- Throw dust and water away from a bearing's rubber seal before they reach it. One turns on each side.
- Datum: shaft axis and ball plane.
- Inner ring: ground land, 47 mm h6 (0/-0.016). It must grip there without other parts, at up to 2,500 rpm either way.
- Outer ring: still, with a 63 mm recess that ends at its face, 10 mm out.
- Seal: still, outer face 8.8 mm out; never touch it.
- Locking screw holes begin 14.9 mm out on one side; keep them clear.
- Dust, splashes, -10 to 80 °C.
- 200,000 a year.

The disc has to run close to two still parts, so its position and grip decide the shape. I press it from 0.5 mm DC01 strip, flange the hole to a collar that the punch sizes, and blacken it.

At 62.4 mm across, the disc leaves a 0.3 mm radial gap in the recess. It sits flush with the outer ring's face, 0.7 mm clear of the seal.

The collar turns outward, away from the seal, and ends 12.5 mm from the ball plane, 2.4 mm before the screw holes. Its 3 mm height leaves 2 mm straight beyond the bend to grip the land. The bore is 46.92 mm ±0.04, so it is 0.024 to 0.12 mm tight at the limits. The tightest fit dishes the disc toward the seal, by an estimated 0.37 mm; this should be tested.

CAD program (OpenSCAD, mm):

```openscad
// Flinger, about the shaft axis z. z = 0 is the disc's face toward the seal, 9.5 mm out from the ball plane; +z points outward.

$fn = 192;

INNER_D = 47;
RECESS_D = 63;
FLINGER_T = 0.5;
FLINGER_BEND = 0.5;
FLINGER_H = 3;
FLINGER_GAP = 0.3;
FLINGER_GRIP = 0.08;

bore = (INNER_D - FLINGER_GRIP) / 2;
rim = RECESS_D / 2 - FLINGER_GAP;

// Quarter bend from the sleeve (180 degrees) to the flange (270 degrees)
function bend(r, steps = 16) = [
    for (i = [0 : steps])
        let (a = 180 + 90 * i / steps)
            [bore + FLINGER_BEND + FLINGER_T + r * cos(a),
             FLINGER_BEND + FLINGER_T + r * sin(a)]
];

function reverse(points) = [for (i = [len(points) - 1 : -1 : 0]) points[i]];

module section() {
    polygon(concat(
        bend(FLINGER_BEND + FLINGER_T),
        [[rim, 0], [rim, FLINGER_T]],
        reverse(bend(FLINGER_BEND)),
        [[bore + FLINGER_T, FLINGER_H], [bore, FLINGER_H]]
    ));
}

module flinger() {
    rotate_extrude() section();
}

flinger();
```
